Please design the third of four gears in a robot's wheel drive. Each robot has two such drives, so we need 100,000 a year.

It turns freely on a fixed 2 mm steel pin between two bosses 9.8 mm apart. Measure z from 0.1 above the lower boss. A nylon pinion of module 0.7, 12 teeth and profile shift +0.3 drives it from 14.7 mm away, between z -0.5 and 4.3. It must drive a nylon gear of module 0.8, 30 teeth and shift -0.3, which lies 16.8 mm away between z 4.5 and 9.2. That gear's hub, 8.6 across, runs down past this one. All teeth have a 20 degree pressure angle.

The wheel takes 0.1 N m in normal driving and 0.3 N m when it climbs a sill. This gear then turns at about 230 rpm, in grease, in a closed case.

The two centre distances settle the teeth. 2 x 14.7/0.7 - 12 leaves 30 for the wheel, and 2 x 16.8/0.8 - 30 leaves 12 for the pinion. Both go into one moulding, so no joint has to carry the torque.

Both neighbours are nylon, so I choose acetal, which runs on nylon with less wear than nylon on itself. It also turns on the steel pin without a bush, in a 2.2 mm bore.

A pinion of 12 teeth would be undercut, so it gets a shift of +0.3, and the wheel gets -0.3 to suit its driver. The wheel is 4 mm wide. The pinion runs on to z 9.5, past the far face of the gear it drives. That leaves 0.3 mm of end play between the bosses.

At 0.3 N m on the wheel, the pinion's teeth carry 0.12/0.0048 = 25 N. Over 4.7 mm of contact that is about 22 MPa, acceptable for short climbs.

CAD program (build123d, mm):

```python
"""Third gear."""

from math import acos, cos, degrees, pi, radians, sin, tan
from build123d import *

DRAFT = 0.6
PLAY = 0.2                                      # running clearance of moulded bores
LEAD_IN = 0.3
SHIFT, THINNING = 0.3, 0.1
PINION = 12
THIRD = (0.7, 30)
LAST = (0.8, 30)
GEAR_GAP = 0.5
PIN = 2
FACE = (3, 3, 4, 4.7)                           # face width in each layer


def outline(*points):
    """A polygon; a third number rounds that corner."""
    area = sum(a[0] * b[1] - a[1] * b[0] for a, b in zip(points, points[1:] + points[:1]))
    with BuildSketch() as s:
        Polygon(*(p[:2] for p in (points if area > 0 else points[::-1])), align=None)
        for x, y, r in (p for p in points if any(p[2:])):
            fillet(s.vertices().sort_by_distance((x, y, 0))[0], r)
    return s.sketch


def polar(r, angle, about=(0, 0)):
    return about[0] + r * cos(radians(angle)), about[1] + r * sin(radians(angle))


def drafted(sketch, z0, z1, draft=DRAFT, corner=0):
    """The sketch at z0, drawn in by the draft on its way to z1, where its edge is rounded by corner."""
    solids = []
    for face in sketch.faces():
        face = face if face.normal_at().Z > 0 else -face
        way = (0, 0, abs(z1 - z0))
        solid = Solid.extrude_taper(face, way, draft) if draft else Solid.extrude(face, way)
        if corner:
            solid = solid.fillet(corner, solid.edges().group_by(Axis.Z)[-1])
        solids.append((solid if z1 > z0 else solid.mirror(Plane.XY)).moved(Pos(0, 0, z0)))
    return solids[0] if len(solids) == 1 else Compound(solids)


def pad(sketch, z0, z1, draft=DRAFT, at=(Location(),), corner=0):
    add([place * drafted(sketch, z0, z1, draft, corner) for place in at])


def turned(*profile):
    """A solid of revolution about Z from (r, z) points."""
    return Solid.revolve((Plane.XZ * outline(*profile)).face(), 360, Axis.Z)


def bore(d, z0, z1, *places, lean=0):
    """Round holes from z0 to z1, with a lead-in at z0; deep ones narrow by their lean."""
    way = 1 if z1 > z0 else -1
    hole = turned((0, z0), (d / 2 + LEAD_IN, z0), (d / 2, z0 + way * LEAD_IN), (d / 2 - lean * abs(z1 - z0), z1), (0, z1))
    add([hole.moved(Pos(*p)) for p in places or [(0, 0)]], mode=Mode.SUBTRACT)


def teeth(module, count, shift, turn=0):
    pressure = radians(20)
    pitch = module * count / 2
    base, root, tip = pitch * cos(pressure), pitch - module * (1.25 - shift), pitch + module * (1 + shift - 0.1 * (shift > 0))
    start = max(base, root)

    def half(r):
        roll = acos(min(base / r, 1))
        return degrees((pi / 2 + 2 * shift * tan(pressure) - THINNING) / count + tan(pressure) - pressure - tan(roll) + roll)

    edges = []
    for k in range(count):
        mid, step = (k + turn) * 360 / count, 360 / count
        for side in (-1, 1):
            edges.append(Edge.make_three_point_arc(*(polar(r, mid + side * half(r)) for r in (start, (start + tip) / 2, tip))))
            if root < start:
                edges.append(Edge.make_line(polar(root, mid + side * half(start)), polar(start, mid + side * half(start))))
        edges.append(Edge.make_line(polar(tip, mid - half(tip)), polar(tip, mid + half(tip))))
        edges.append(Edge.make_line(polar(root, mid + half(start)), polar(root, mid + step - half(start))))
    return Face(Wire(edges))


wheel = THIRD
next_module = LAST[0]
layer = 2

top = FACE[layer] + GEAR_GAP + FACE[layer + 1] + 0.3
with BuildPart() as part:
    pad(teeth(*wheel, -SHIFT), 0, FACE[layer], 0)
    pad(teeth(next_module, PINION, SHIFT, 0.5), FACE[layer], top, 0)
    bore(PIN + PLAY, 0, top)

result = part.part
```
